A gas flow sensor compares the temperatures of two windings on a thin steel tube. If one leg of that tube is warmer than the other, the sensor reads flow where there is none. This part evens out the two legs.

- Tube: two upright legs, 0.7 mm in diameter, 22 mm apart. Contact is at 16.5 mm above the underside of the sensor base.
- The tube is already bent and welded in at both ends when this part goes on, so it must enter from the side.
- It needs close thermal contact with both legs.
- Room, on the same datum: from the base's rib at 15 mm up to the windings at 20.6 mm, in a cavity 25 mm long and 5 mm wide, centred on the legs.
- It stands in still air, at 5 to 50 °C outside the case, and carries no load.
- One per sensor, 4,000 sensors a year.

Copper wire does this with no tooling beyond a bending jig. I use 0.6 mm wire, which carries 400 × 0.283 × 10⁻⁶ / 0.022 = 0.005 W per kelvin from leg to leg. The thin steel tube itself conducts far less.

The wire runs straight past both legs on one side, then turns round the outside of each. The bends have a 0.67 mm centreline radius about the leg's own axis. That leaves 0.02 mm between wire and tube, a gap that solder fills, and the contact wraps a quarter of each leg.

Both ends point the same way and stop 1.5 mm past the legs' centres. The strap is therefore an open bracket that slides on sideways after the tube is welded in, and the tails centre it for soldering.

At 16.5 mm height its underside clears the rib by 1.2 mm, and its top stays 3.8 mm below the windings.

The part in OpenSCAD (millimetres):

```openscad
// Thermal strap. Copper wire hooked round both legs of the capillary, to keep them equally warm.
// The origin is midway between the legs' axes, at the wire's mid-height: 16.5 mm above the underside of the sensor base.

$fn = 96;

CAPILLARY_SPAN = 22;
STRAP_D = 0.6;
STRAP_R = 0.67;
STRAP_HOOK = 1.5;

end = CAPILLARY_SPAN / 2 + STRAP_R;
eps = 0.005;

module hook() {
    // bend
    translate([0, CAPILLARY_SPAN / 2, 0])
        rotate_extrude(angle = 90)
            translate([STRAP_R, 0])
                circle(d = STRAP_D);
    // straight end
    translate([-STRAP_HOOK, end, 0])
        rotate([0, 90, 0])
            cylinder(d = STRAP_D, h = STRAP_HOOK + eps);
}

module strap() {
    union() {
        translate([STRAP_R, 0, 0])
            rotate([90, 0, 0])
                cylinder(d = STRAP_D, h = CAPILLARY_SPAN + 2 * eps, center = true);
        hook();
        mirror([0, 1, 0]) hook();
    }
}

strap();
```
